Where a flat cable stack leaves a junction box, round tubes and cables leave by the same opening. This piece carries the stack over them. Datum: the stack's middle, on the box's floor.

- The stack's moulded neck is 87.8 mm wide and 12 mm long; its underside must lie 14 mm above the floor
- A clamp of the same length covers the neck. Its legs stand 44 to 52 mm either side of the middle
- M4 screws pass down through clamp and saddle into floor threads 48 mm either side
- Up to seven round lines, the largest 7 mm, pass beneath, within 42 mm either side
- The box accelerates at 20 m/s²
- 80 a year

The saddle is a low bridge, 104 x 12 mm and 14 mm high. Its length along the cable equals the neck's, so the sleeve's shoulders lie clear on both sides.

The 14 mm divide into a 10 mm opening and a 4 mm roof. The largest line is 7 mm, so 3 mm remain for pulling a line through. The opening is 88 mm wide and takes all seven side by side.

Its 8 mm legs stand exactly under the clamp's legs. The screws' force therefore runs straight down into the floor, and the thin roof bears only the cable stack. The legs have plain 4.5 mm holes, so one pair of screws holds clamp, stack and saddle.

It is milled from aluminium plate with the opening up, then turned and faced, and left bare.

The model, in CadQuery:

```python
"""Box saddle."""

import cadquery as cq

CLEAR = {3: 3.4, 4: 4.5, 5: 5.5, 6: 6.6, 8: 9, 10: 11}
CLAMP_LEG = 8
BOX_SPAN = 88
BOX_CLAMP_W = 12
SADDLE_T = 14


def clamp_screws(span):
    return [(0, s * (span + CLAMP_LEG) / 2) for s in (-1, 1)]


width = BOX_CLAMP_W
span = BOX_SPAN
height = SADDLE_T
roof = 4

result = (
    cq.Workplane("XY")
    .box(width, span + 2 * CLAMP_LEG, height, centered=(True, True, False))
    .cut(cq.Workplane("XY").box(width, span, height - roof, centered=(True, True, False)))
    .copyWorkplane(cq.Workplane("XY", origin=(0, 0, height)))
    .pushPoints(clamp_screws(span))
    .hole(CLEAR[4], height)
)
```
